Under a washing drone's nose hangs a small water pump with its motor above it. This part carries them. Datum: pump axis and frame underside; y is rearward, heights are downward.

- Frame: two M5 bolts at (0, -8) and (0, -34), and two M4 screws from above at (±46, 34).
- Pump: its top face lies 157 mm down. It has a 26 mm pilot and four M4 threads at (±18, ±18), with screws driven from above.
- A motor shelf lies 65 mm down. It fixes with M4 screws at the rear, face y = 48, at (±38) and 49 mm down, and in front, face y = -51, on the centre line, 28 and 40 mm down. A camera shares the front screws.
- Two posts under the shelf, at (±47, -44), end 155 mm down and take M4 screws.
- Everything hung on it weighs about 2 kg and pulls up to 45 N in manoeuvres.
- Spray, outdoors. 100 a year.

A C-shaped bracket reaches round the motor and leaves front and sides open for fitting it. One laser-cut blank of 5052-H32, which folds without cracking, makes the whole shape.

The sheet is 2.28 mm thick and 106 mm wide. Even without the shelf and posts, the back could carry the load alone: 45 N x 48 mm over 106 x 2.28² / 6 mm³ gives 24 MPa. A 40 mm wide tab folds down in front. With the shelf screwed to back and tab, and the posts to the floor, the C becomes a closed box.

The floor has a 26.3 mm hole for the pump's pilot. Four 14 mm holes in the top flange lie over the pump screws, so a driver reaches them before the hanger goes onto the frame. The M4 screws from above meet clinch nuts in that flange, so nobody has to hold a nut below while driving them.

The model, in OpenSCAD:

```openscad
// Hanger. The pump's axis is x = y = 0. z points up, and the frame's underside lies at z = BELLY, 525.84.
// PIVOT is in the drone's own x and y.

$fn = 96;
eps = 0.01;

BOTH = [-1, 1];
SHEET = 1.52;
THICK_SHEET = 2.28;
BOX = 41.275;
CLEAR_4 = 4.5;
CLEAR_5 = 5.5;
ARM_Z = 548;
DECK = BOX / 2 + SHEET;
BELLY = ARM_Z - DECK;
CLINCH_HOLE_4 = 5.4;

// the nose arm
END_Y = 880;  // rotor axis
END_FOLD = 452;
END_STUB = 111;
END_BOLTS = [12, 38];
FORK_SHOULDER = 33;

PIVOT = [85, -288, 500];  // the drone's washing lance tilts about this point; the pump's axis has the same y
PUMP_Y = PIVOT[1];
HANGER_SCREWS = [for (side = BOTH) [side * 46, 34]];

HANGER_HALF = 53;
HANGER_BACK = 48;
HANGER_FRONT = -51;
HANGER_FLOOR = 371;
POST_LENGTH = 90;
POSTS = [for (side = BOTH) [side * 47, -44]];
SHELF_Z = HANGER_FLOOR + POST_LENGTH;
SHELF_SCREWS = [for (side = BOTH) [side * 38, SHELF_Z + 16]];
PUMP_SCREWS = [for (a = BOTH, b = BOTH) [a * 18, b * 18]];
PUMP_PILOT = 26;
CAMERA_SCREWS = [[0, 486], [0, 498]];
CAMERA_TAB = 40;
HANGER_BOLTS = [for (x = END_BOLTS) [0, END_FOLD + FORK_SHOULDER + END_STUB - x - END_Y - PUMP_Y]];

t = THICK_SHEET;
reach = HANGER_BACK - t - HANGER_FRONT;

// A block between two x, two y and two z.
module block(xs, ys, zs) {
    translate([xs[0], ys[0], zs[0]])
        cube([xs[1] - xs[0], ys[1] - ys[0], zs[1] - zs[0]]);
}

// A bend of one thickness' radius and its leg. The sheet's edge is at y = 0, its top at z = 0, and it folds up.
// The flange laps the sheet by one thickness.
module flange(width, length, corner = 3) {
    intersection() {
        rotate([90, 0, 90])
            linear_extrude(width + 2, center = true) {
                translate([-t, -t]) square(t);
                translate([0, t])
                    intersection() {
                        difference() {
                            circle(2 * t);
                            circle(t);
                        }
                        translate([0, -2 * t]) square(2 * t);
                    }
                translate([t, t]) square([t, length]);
            }
        rotate([90, 0, 0])
            linear_extrude(6 * t, center = true)
                hull() {
                    translate([-width / 2, -2 * t]) square([width, t]);
                    for (side = BOTH)
                        translate([side * (width / 2 - corner), t + length - corner]) circle(corner);
                }
    }
}

// Holes through a level sheet with its underside at z.
module drill(spots, d, z) {
    for (p = spots)
        translate([p[0], p[1], z - eps]) cylinder(h = t + 2 * eps, d = d);
}

// Holes through an upright sheet with its front at y. spots are in x and z.
module drill_upright(spots, d, y) {
    for (p = spots)
        translate([p[0], y + t + eps, p[1]])
            rotate([90, 0, 0]) cylinder(h = t + 2 * eps, d = d);
}

difference() {
    union() {
        block([-HANGER_HALF, HANGER_HALF], [HANGER_BACK, HANGER_BACK + t], [HANGER_FLOOR + t, BELLY - 2 * t]);
        translate([0, HANGER_BACK, HANGER_FLOOR + t])
            mirror([0, 0, 1]) rotate([90, 0, 0]) flange(2 * HANGER_HALF, reach);
        translate([0, HANGER_BACK, BELLY - 2 * t])
            rotate([90, 0, 0]) flange(2 * HANGER_HALF, reach - t - 3);
        block([-CAMERA_TAB / 2, CAMERA_TAB / 2], [HANGER_FRONT + t, 0], [BELLY - t, BELLY]);
        translate([0, HANGER_FRONT + t, BELLY - t])
            rotate([180, 0, 0]) flange(CAMERA_TAB, 40);
    }
    drill(HANGER_SCREWS, CLINCH_HOLE_4, BELLY - t);
    drill_upright(SHELF_SCREWS, CLEAR_4, HANGER_BACK);
    drill_upright(CAMERA_SCREWS, CLEAR_4, HANGER_FRONT - t);
    drill(HANGER_BOLTS, CLEAR_5, BELLY - t);
    drill(PUMP_SCREWS, 14, BELLY - t);
    drill(concat(PUMP_SCREWS, POSTS), CLEAR_4, HANGER_FLOOR - t);
    drill([[0, 0]], PUMP_PILOT + 0.3, HANGER_FLOOR - t);
}
```
